On the shaft of a 4,900 rpm motor, this pinion drives a 90-tooth steel gear of module 1.5 and 20 degree pressure angle, 81 mm from the motor's axis, in a greased case. Measured from the motor's face, the shaft ends at 36 mm, is 12.7 mm thick and carries a 3.2 mm key, whose top stands 7.65 mm from the shaft's axis; the gear's teeth lie from 19 to 35 mm. Motor and pinion go into the case together through a 32 mm bore, which still surrounds the shaft up to 16 mm from the motor's face. The motor's pilot fills its first 3 mm. The drive gives 2.5 N m continuously and 5.3 N m in a shock, in both directions. The year's need is two.

The centre distance fixes the tooth count: 2 × 81 / 1.5 - 90 = 18, a ratio of 5:1. Over the tips that is 30 mm, so the pinion slips through the 32 mm bore with the motor.

The teeth are 18 mm wide, 1 mm beyond the gear on each side, so small errors along the shaft don't narrow the contact. A 22 mm hub carries on toward the motor to a total length of 28 mm. It uses the free space in the bore for an M4 set screw and ends 5 mm short of the pilot.

In a shock the teeth carry 5.3 / 0.0135 = 393 N, about 53 MPa at the root, so strength is ample. Wear decides: each pinion tooth meets the gear five times as often as a gear tooth does. Hence 16MnCr5, turned, broached, hobbed and case hardened at the teeth, with the bore ground afterwards.

The part in CadQuery (millimetres):

```python
"""Pinion. z = 0 is the toothed end, flush with the end of the motor's shaft, 36 mm from the motor's face; z runs toward the motor."""

import cadquery as cq
from math import acos, cos, degrees, pi, radians, sin, tan

LEAD_IN = 0.5
MODULE = 1.5
PINION_TEETH = 18
BACKLASH = 0.08
PINION_T = 18
PINION_L = 28
PINION_HUB_D = 22
PINION_SCREW_Z = 23.5
MOTOR_SHAFT = 12.7
MOTOR_KEY = 3.2
MOTOR_KEYWAY = 7.8


def polar(r, angle):
    return (r * cos(radians(angle)), r * sin(radians(angle)))


def gear_tip_radius(teeth):
    return MODULE * (teeth / 2 + 1)


def gear_outline(teeth):
    """20 degree involute teeth, one of them on +X."""
    pitch, tip = MODULE * teeth / 2, gear_tip_radius(teeth)
    base, root = pitch * cos(radians(20)), pitch - 1.25 * MODULE
    involute = lambda r: tan(acos(base / r)) - acos(base / r)
    half = lambda r: degrees((pi * MODULE / 2 - BACKLASH) / 2 / pitch + involute(pitch) - involute(max(r, base)))
    foot = max(base, root + 0.3 * MODULE)
    middle = pitch - 0.1 * MODULE
    toe = half(foot) + degrees(0.2 * MODULE / root)
    step = 360 / teeth
    outline = cq.Workplane("XY").moveTo(*polar(root, -toe))
    for i in range(teeth):
        turn = i * step
        outline = (
            outline.lineTo(*polar(foot, turn - half(foot)))
            .threePointArc(polar(middle, turn - half(middle)), polar(tip, turn - half(tip)))
            .threePointArc(polar(tip, turn), polar(tip, turn + half(tip)))
            .threePointArc(polar(middle, turn + half(middle)), polar(foot, turn + half(foot)))
            .lineTo(*polar(root, turn + toe))
            .threePointArc(polar(root, turn + step / 2), polar(root, turn + step - toe))
        )
    return outline.close()


hub = cq.Workplane("XY").circle(PINION_HUB_D / 2).extrude(PINION_L)
keyway = cq.Workplane("XY").box(MOTOR_KEYWAY, MOTOR_KEY, PINION_L, centered=(False, True, False))

# Through one wall of the hub, a quarter turn round from its keyway.
set_screw_hole = cq.Workplane("XZ", origin=(0, 0, PINION_SCREW_Z)).circle(4 / 2).extrude(-PINION_HUB_D)

pinion = (
    gear_outline(PINION_TEETH)
    .extrude(PINION_T)
    .union(hub)
    .faces(">Z")
    .workplane(origin=(0, 0, PINION_L))
    .hole(MOTOR_SHAFT)
)
pinion = pinion.faces(">Z").edges().chamfer(LEAD_IN)
pinion = pinion.faces("<Z").edges(cq.selectors.NearestToPointSelector((0, 0, 0))).chamfer(LEAD_IN)

result = pinion.cut(keyway).cut(set_screw_hole)
```
